Operating labels on a plastering machine need a flat, replaceable carrier on the front of its right mast, in the operator's sight. The mast's face is 48 mm wide and has two flush M6 threads, one 170 mm above the other, 27 mm from the face's inner edge; labels 18 mm wide are to sit between the threads (150 mm long), above them (100 mm) and below them (65 mm). A handle hangs 16 mm in front of the face, the carrier bears no load but is scrubbed clean of mortar, and 400 are needed a year.

Three labels in a column make this a long strip: 20 mm wide and 365 mm long, one millimetre wider than the labels on each side. It reaches 80 mm below the lower thread and 115 mm above the upper one, so each label clears the 10 mm screw heads.

I choose 5052 aluminium, 3 mm thick, laser cut and left bare. It stays flat when scrubbed, and a scraped label can be replaced with its strip. With a 4 mm hexagon head on top it stands 7 mm off the mast, which leaves 9 mm to the hanging handle.

The two holes are 6.6 mm, so that M6 screws go in even if the threads are slightly off their pitch. The corners have a 3 mm radius, so they don't catch a sleeve or a sponge.

The part in build123d (millimetres):

```python
"""Post strip. Its back lies on z = 0, with the origin in the middle of its length and width, and y runs up the mast.

The heights POST_STRIP_Z and POST_STRIP_BOLTS are from the floor; POST_STRIP_U is from the face's inner edge.
"""

from build123d import *

CLEAR = {3: 3.4, 4: 4.5, 5: 5.5, 6: 6.6, 8: 9, 10: 11}
POST_STRIP, POST_STRIP_U, POST_STRIP_Z, POST_STRIP_BOLTS = (20, 3), 27, (1105, 1470), (1185, 1355)  # on the right post's front


def circles(d, *points):
    """Holes in the current sketch."""
    with Locations(*points):
        Circle(d / 2, mode=Mode.SUBTRACT)


POST_STRIP_AT = (POST_STRIP_U, sum(POST_STRIP_Z) / 2)
size = (POST_STRIP[0], POST_STRIP_Z[1] - POST_STRIP_Z[0], POST_STRIP[1])
d = CLEAR[6]
holes = [(0, z - POST_STRIP_AT[1]) for z in POST_STRIP_BOLTS]
corner = 3

with BuildPart() as plate:
    with BuildSketch():
        RectangleRounded(size[0], size[1], corner)
        if holes:
            circles(d, *holes)
    extrude(amount=size[2])

result = plate.part
```
